- Foot pedal of a 215 kg theatre stand: one press locks four castors, the next frees them.
- Datum: column axis and floor; "out" is toward the foot.
- Pivot: 10 mm pin, 105 out, 90 up, in a bracket 100 wide. Clips on the pin sit 126.6 apart.
- Latch: 10 mm pin, 185 out, 130 up, through an eye 16 wide on the centre line. It latches after dropping 16.5 and bottoms at 18.
- Four levers end in noses of 6 radius, 57 to each side, 11 before and behind the column axis, undersides about 150 up. All must end 168 up. Each resists with 91 N.
- The base's opening is 144 wide, its front 238 out, its roof 150 up; the plate below is 60 up.
- Stay 15 clear of the floor.
- Wet floors, disinfectant. 400 a year.

The levers sit 94 and 116 mm behind the pivot, so they ask for 2 × 91 × (0.094 + 0.116) = 38 Nm. A tread 210 mm ahead of the pivot brings that to about 180 N, plus the latch's spring. A swing of 12° drops the latch pin 17.5 mm.

Tread, arms and fingers make an awkward shape to weld, so I cast it in A356 over one core. The tread is a hollow box 200 mm wide with 6 mm walls, open below and behind. Two arms, milled to 12.5 mm thick beside the bracket, straddle it with 0.5 mm a side to spare, and a 30 × 22 bar ties them together. The arms' flat tops meet the opening's roof, and their undersides meet the plate, so the casting is its own stop both ways.

The finger tops slope 12°, so they lie level when the pedal is down and all four levers end equally high. The two pin holes are drilled in line through both arms. Drilling alone isn't enough: the arms measure 126 mm over their outsides, which leaves 0.6 mm in all between the clips and 0.5 mm to the bracket on each side, and faces left as cast can stray by as much. So the arms are cast with at least 2 mm of stock beside the bracket and round the pin holes, and milled there to 101 mm inside and 126 mm outside. The inside is milled only beside the bracket, from below, up to 10 mm under the tie bar; round the latch pin it keeps its stock. Fore and aft of the stock the arms stay as cast, a little behind the milled faces. They have the tread's 1.5° of draft on each side, and thin from 14 mm under its roof to 8 mm at their undersides.

The model, in CadQuery:

```python
"""Pedal."""

import math
import cadquery as cq

skirt_z = 60
base_front = -238
cam_z = 157
pedal_half, pedal_back, pedal_front, pedal_wall = 100, -248, -340, 6
pedal_bottom, pedal_top, pedal_toe = 72, 200, 164
pedal_pivot, pedal_swing, pedal_tie = (-105, 90), 12, (-145, 137)
pedal_arm = (50.5, 63)  # inside and outside of each arm, as milled
pedal_draft, pedal_stock, pedal_relief = 1.5, 2, 2.5  # level with the tread's rim, an arm is cast that far outside its milled faces, or behind them where it stays as cast
pedal_milled, bracket_pocket = (-200, -80), (66, 116)  # the length of arm that has stock; length and top of what is milled beside the bracket
pedal_notch_z = 150
catch_pin = (-185, 130)
finger_span, finger_touch, finger_root = (-16, 32), -14.5, 128  # each finger's top lies level when the pedal is down
lever_nose = 6


def rounded(corners):
    """A polygon; a corner's third number is its radius."""
    points = [c[:2] for c in corners]
    outline = cq.Sketch().polygon(points + points[:1])
    for x, y, *radius in corners:
        if radius:
            outline = outline.reset().vertices(cq.selectors.NearestToPointSelector((x, y, 0))).fillet(radius[0])
    return outline.reset()


def pedal_body(depth=0):
    """The pedal's outside, or the room that far inside it, which is open to the rear."""
    back = pedal_back + 30 * bool(depth) - depth
    half, rise = pedal_half - depth, 28 / pedal_half
    tip = pedal_front - 6 + depth * math.hypot(1, rise)
    corner = tip + rise * half
    plan = [(-half, corner, 14 - depth), (0, tip, 220 - depth), (half, corner, 14 - depth), (half, back), (-half, back)]
    bottom = pedal_bottom - depth
    slope = (pedal_top - pedal_toe) / (pedal_back - pedal_front)
    side = [(-400, 0), (-200, 0), *((y, pedal_top - 1.1 * depth + slope * (y - pedal_back)) for y in (-200, -400))]
    body = (
        cq.Workplane("XY", origin=(0, 0, bottom))
        .placeSketch(rounded(plan))
        .extrude(pedal_top + 10 - bottom, taper=pedal_draft)
        .intersect(cq.Workplane("YZ").polyline(side).close().extrude(120, both=True))
        .faces(">Z").edges("not >Y").fillet(3 if depth else 5)
    )
    if not depth:
        grooves = [(y, pedal_top + slope * (y - pedal_back) + 1.3) for y in (-272, -302)]
        body = body.cut(cq.Workplane("YZ").pushPoints(grooves).circle(2.5).extrude(120, both=True))
    return body


def pedal_arm_side():
    """Each arm rests against the notch's roof, and comes down on the base plate; behind the pivot, its finger lifts the levers of two castors."""
    (y, z), (near, far) = pedal_pivot, finger_span
    swing, reach = math.radians(pedal_swing), base_front + 12 - y
    heel = z + (skirt_z - z - reach * math.sin(swing)) / math.cos(swing)
    top = lambda at: cam_z - lever_nose - (at - finger_touch) * math.tan(swing)
    return [(pedal_front + 15, 116), (base_front - 12, heel + 7), (y + reach, heel), (y, z - 18, 40), (far, finger_root - 10, 10), (far, top(far), 2), (near, top(near), 1), (near - 6, finger_root, 10),
            (y + 30, finger_root, 20), (y - 20, pedal_notch_z, 20), (pedal_back, pedal_notch_z), (pedal_back, pedal_top - 4), (pedal_front + 15, pedal_toe + 1)]


def pedal_arm_cast():
    """One arm as cast: it thins downward by its draft, and has stock where it is milled."""
    (near, far), spread = pedal_arm, (pedal_top - pedal_bottom) * math.tan(math.radians(pedal_draft))
    arm = cq.Workplane("XY")
    for out, y0, y1 in ((-pedal_relief, pedal_front, finger_span[1] + 10), (pedal_stock, *pedal_milled)):
        section = [(near - out, pedal_bottom), (far + out, pedal_bottom), (far + out + spread, pedal_top), (near - out - spread, pedal_top)]
        arm = arm.union(cq.Workplane("XZ", origin=(0, y0, 0)).polyline(section).close().extrude(y0 - y1))
    side = cq.Workplane("YZ", origin=(near - 10, 0, 0)).placeSketch(rounded(pedal_arm_side())).extrude(far - near + 20)
    return arm.intersect(side)


def pedal_casting():
    arm = pedal_arm_cast()
    tie = cq.Workplane("XY", origin=(0, *pedal_tie)).box(2 * pedal_arm[0], 30, 22).edges("|X").fillet(3)
    return pedal_body().cut(pedal_body(pedal_wall)).union(arm).union(arm.mirror("YZ")).union(tie)


pedal = pedal_casting()

# Milled beside the bracket from below, and round the pin holes from outside
pocket = (
    cq.Workplane("XY", origin=(0, pedal_pivot[0], skirt_z))
    .box(2 * pedal_arm[0], bracket_pocket[0], bracket_pocket[1] - skirt_z, centered=(True, True, False))
    .edges("|Z").fillet(7)
)
outsides = (
    cq.Workplane("XY", origin=(0, sum(pedal_milled) / 2, pedal_pivot[1]))
    .pushPoints([(-pedal_arm[1] - 5, 0), (pedal_arm[1] + 5, 0)])
    .box(10, pedal_milled[1] - pedal_milled[0] + 20, 150)
)
pins = cq.Workplane("YZ").pushPoints([pedal_pivot, catch_pin]).circle(10.1 / 2).extrude(pedal_arm[1], both=True)

result = pedal.cut(pocket).cut(outsides).cut(pins)
```
